A lifting screw in a garden machine is turned by hand through a pair of gears. This is the small gear, on the screw's upper end.

The large gear is acetal, with 72 teeth of module 1.5 and a 20° pressure angle. Its face is 6.5 mm wide and its axis 72 mm away. The screw must make three turns for each of its turns. The screw's end is 8 mm in diameter. Its flat, 3 mm from the axis, begins level with the boss on which the pinion rests and runs up for 8 mm. The large gear's teeth start at that same level. A lid closes the space 9 mm above it.

Turning is slow and occasional. A user who forces the dial puts 0.67 N m on the pinion. It should push on by hand without a separate fastener, in a dry, lightly greased housing. Annual need: 20,000.

The ratio and centre distance give 24 teeth of module 1.5: 36 mm on the pitch circle, 39 mm over the tips. I mould it in PA6, because two unlike plastics wear each other less than acetal on acetal.

It is 7.5 mm high against the other gear's 6.5 mm, so the mesh stays full if that one rides up by as much as 1 mm. Forced, the teeth carry 0.67 / 0.018 = 37 N, about 11 MPa at their roots.

A solid disc would sink as it cooled and spoil the teeth. I therefore hollow it from above, leaving a 2.5 mm web between a thin toothed rim and a 13 mm hub. The hub keeps the full height, because the flat drives it: 0.67 N m presses on half the flat with a mean of about 19 MPa. The bore is 8.04 mm, with its flat at 3.02 mm, so that it slides onto the screw's end. A bore of 7.92 mm, 0.08 mm tight, would be too much to push on by hand: freshly moulded PA6, at 2,800 MPa, would grip with about 11 MPa over 185 mm², which at a friction of 0.2 takes some 400 N. The lid, 1.5 mm above, keeps the pinion on; if it slides up that far, 5 mm of the teeth still mesh.

The part in CadQuery (millimetres):

```python
"""Screw pinion, about the screw's axis. Its underside, which rests on the boss, lies at z = 174.5."""

import math
import cadquery as cq

MODULE = 1.5
PINION_TEETH = 24
GEAR_Z = 174.5


def polar(r, angle):
    return r * math.cos(math.radians(angle)), r * math.sin(math.radians(angle))


def flatted(d, flat):
    """A round with one flat, flat from its centre."""
    y = math.sqrt((d / 2) ** 2 - flat**2)
    return (
        cq.Workplane("XY", origin=(0, 0, GEAR_Z))
        .moveTo(flat, -y)
        .threePointArc((-d / 2, 0), (flat, y))
        .close()
    )


def gear_plan(teeth):
    """Involute teeth of 20 degrees, with 0.2 of backlash in the pair; the first points along x."""
    pitch = MODULE * teeth / 2
    base, root, tip = pitch * math.cos(math.radians(20)), pitch - 1.25 * MODULE, pitch + MODULE
    involute = lambda r: math.tan(a := math.acos(min(base / r, 1))) - a
    half = lambda r: math.degrees((math.pi * MODULE / 2 - 0.1) / (2 * pitch) + involute(pitch) - involute(r))
    plan = cq.Workplane("XY", origin=(0, 0, GEAR_Z)).moveTo(*polar(root, -half(base)))
    for k in range(teeth):
        at = 360 * k / teeth
        if k:
            plan = plan.lineTo(*polar(root, at - half(base)))
        plan = (
            plan.lineTo(*polar(base, at - half(base)))
            .threePointArc(polar(pitch, at - half(pitch)), polar(tip, at - half(tip)))
            .lineTo(*polar(tip, at + half(tip)))
            .threePointArc(polar(pitch, at + half(pitch)), polar(base, at + half(base)))
            .lineTo(*polar(root, at + half(base)))
        )
    return plan.close()


pinion = gear_plan(PINION_TEETH).extrude(7.5)

# The recess in the top, around the hub, with 1 degree of draft on both walls
rim, hub = (MODULE * PINION_TEETH - 8.5) / 2, 13 / 2
draft = 5 * math.tan(math.radians(1))
recess = (
    cq.Workplane("XZ")
    .polyline([
        (hub, GEAR_Z + 2.5),
        (rim - draft, GEAR_Z + 2.5),
        (rim, GEAR_Z + 7.5),
        (hub - draft, GEAR_Z + 7.5),
    ])
    .close()
    .revolve(360, (0, 0), (0, 1))
)
pinion = pinion.cut(recess)
pinion = pinion.cut(flatted(8.04, 3.02).extrude(7.5))  # slides onto the screw's end, which is 8 with its flat at 3

result = pinion
```
